- Closes the rear of a robot joint's motor and carries what sits behind it. Four per robot, 480 a year.
- Datum: the brake's mounting face, z = 0, with z toward the motor.
- Motor housing: mouth 76 mm, outside 89 mm, end face at z = 6. Four M2.5 threads on a circle of 82.5 at 15°, 105°, 195°, 285°. Four long M3 screws pass on a circle of 82 at 45°, 135°, 225°, 340°.
- Windings start 2 mm inside the mouth, outside a radius of 26 mm.
- Rotor bearing 30 × 42 × 7, from z = 1.3 to 8.3, must be free to move endwise.
- Brake, 1.5 N m: three M3 studs on a circle of 64 at 0°, 120°, 240°.
- A block that brings heat from the electronics: two M3 screws on a circle of 63 at 283.5° and 316.5°.
- Three motor leads of 2.2 mm, in a bush, at radius 31.5, 180°.

Heat has to spread from a small block into the housing, and the bearing seat must be true to the mouth. Both point to 6061 aluminium, turned, then drilled.

The rim is 6 mm thick. A 76 mm spigot enters the mouth by 1.2 mm, which centres the plate and leaves 0.8 mm to the windings. Only the hub, inside a radius of 22.5 mm, rises to 8.3 mm, to hold the bearing over its full width. Its seat runs 0.3 mm deeper than the bearing, so the rotor can grow when warm, and a 1 mm lip closes it behind. The seat is drawn at the bearing's own 42 mm, and is turned to H7, 0 to +0.025 mm, so that the outer ring slides.

The M3 threads go right through 7.2 mm. The brake loads each stud with only 1.5 / (3 × 0.032) = 16 N. A 7 mm hole takes the leads' bush.

CAD program (FreeCAD, mm):

```python
"""Large end plate."""

import math
import FreeCAD as App
import Part
from FreeCAD import Vector

LEAD = 0.5  # lead-in of bores and spigots
FLOAT = 0.3
BALL_W = 7
END_T = 6
TIE_ANGLES = (45, 135, 225, 340)  # the screws that tie the motor to the joint housing stand unevenly, so it fits one way only
REAR_Z = 1.3  # from the end plate's back to the rear bearing
BRIDGE = (27, 36)
BRIDGE_AT = 300
BRIDGE_SCREWS = (16.5, -16.5)
POST_R, POST_ANGLES, END_ANGLES = 32, (0, 120, 240), (15, 105, 195, 285)

pilot = 45  # radius of the housing's pilot
bay = 38  # radius of the housing's rear mouth
rear = (30, 42)  # rear rotor bearing: bore, outside
leads = (31.5, 7)  # where the motor's leads come through the end plate: radius, hole

body = pilot - 0.5
end_r = (bay + body) / 2
tie_r = bay + 3


def polar(r, angle, z=0):
    return Vector(r * math.cos(math.radians(angle)), r * math.sin(math.radians(angle)), z)


def chamfered(points):
    """A profile's corners, with those that carry a third number broken by so much."""
    out = []
    for before, here, after in zip([points[-1], *points], points, [*points[1:], points[0]]):
        for other in (before, after) if len(here) > 2 else (None,):
            share = here[2] / math.dist(here[:2], other[:2]) if other else 0
            out.append(tuple(h + (o - h) * share for h, o in zip(here[:2], (other or here)[:2])))
    return out


def turned(points):
    """A profile of (radius, z) revolved about z."""
    corners = [Vector(r, 0, z) for r, z in chamfered(points)]
    profile = Part.Face(Part.makePolygon(corners + corners[:1]))
    return profile.revolve(Vector(0, 0, 0), Vector(0, 0, 1), 360)


CLEAR = {2.5: 2.9, 3: 3.4}


def on_circle(r, angles, d):
    """Through holes on a bolt circle."""
    return [Part.makeCylinder(d / 2, END_T + 4, polar(r, a, -1)) for a in angles]


def end_plate_profile():
    """z = 0 is its back, on which the brake sits."""
    seat = rear[1] / 2
    return [(seat - 2, 0), (body, 0, LEAD), (body, END_T), (bay, END_T), (bay, END_T + 1.2, 0.3), (seat + 1.5, END_T + 1.2), (seat + 1.5, REAR_Z + BALL_W), (seat, REAR_Z + BALL_W, LEAD),
            (seat, REAR_Z - FLOAT), (seat - 2, REAR_Z - FLOAT)]


def end_plate_holes():
    return [*on_circle(end_r, END_ANGLES, CLEAR[2.5]), *on_circle(tie_r, TIE_ANGLES, CLEAR[3]),
            *on_circle(POST_R, POST_ANGLES, 3), *on_circle(sum(BRIDGE) / 2, [BRIDGE_AT - a for a in BRIDGE_SCREWS], 3),
            *on_circle(leads[0], [180], leads[1])]


plate = turned(end_plate_profile())
plate = plate.cut(end_plate_holes())

result = plate
Part.show(result)
```
